One washer design is to serve two places on a warehouse robot, three washers per robot and 900 a year.

Two of them close the ends of fixed axles, 16 mm in diameter, and keep a swinging hub on. The hub's bush has a 16 mm bore and a 24 mm flange, and pushes sideways with less than 100 N. The third holds a pinion on a 14 mm shaft. It lies in a recess of the pinion, 20.4 mm in diameter and 4 mm deep, and a bearing ring passes 1 mm above the pinion's face. Each is held by one central M5 screw. Take the face toward the shaft as zero: in the pinion nothing may stand above 4 mm. Both places are indoors, and the axle ends see dust.

The pinion sets the limits: the washer has to drop into a 20.4 mm recess and end flush, screw included.

It is therefore 20 mm in diameter and 4 mm thick, with a countersink for the M5 head. The countersink is 2.85 mm deep and leaves 1.15 mm of straight hole below. A pan or cap head would stand in the way of the bearing ring.

On the axles, 20 mm over a 16 mm bore gives 2 mm of overlap all round, plenty for 100 N.

Free-cutting steel bar suits a lathe with a bar feeder: turn, drill, countersink and part off in one run. The outer rim has a 0.8 mm chamfer on the screw's side, and the piece is blackened.

The part in CadQuery (millimetres):

```python
"""End washer."""

import cadquery as cq

WASHER_D = 20
WASHER_T = 4
CLEAR = {3: 3.4, 4: 4.5, 5: 5.5, 6: 6.6, 8: 9, 10: 11}
SINK = 2.24  # ISO 10642 head, in diameters

diameter = WASHER_D
screw = 5

washer = (
    cq.Workplane("XY")
    .circle(diameter / 2)
    .extrude(WASHER_T)
    .faces(">Z")
    .edges()
    .chamfer(0.8)
    .faces(">Z")
    .workplane(origin=(0, 0, WASHER_T))
    .cskHole(CLEAR[screw], SINK * screw, 90)
)

result = washer
```
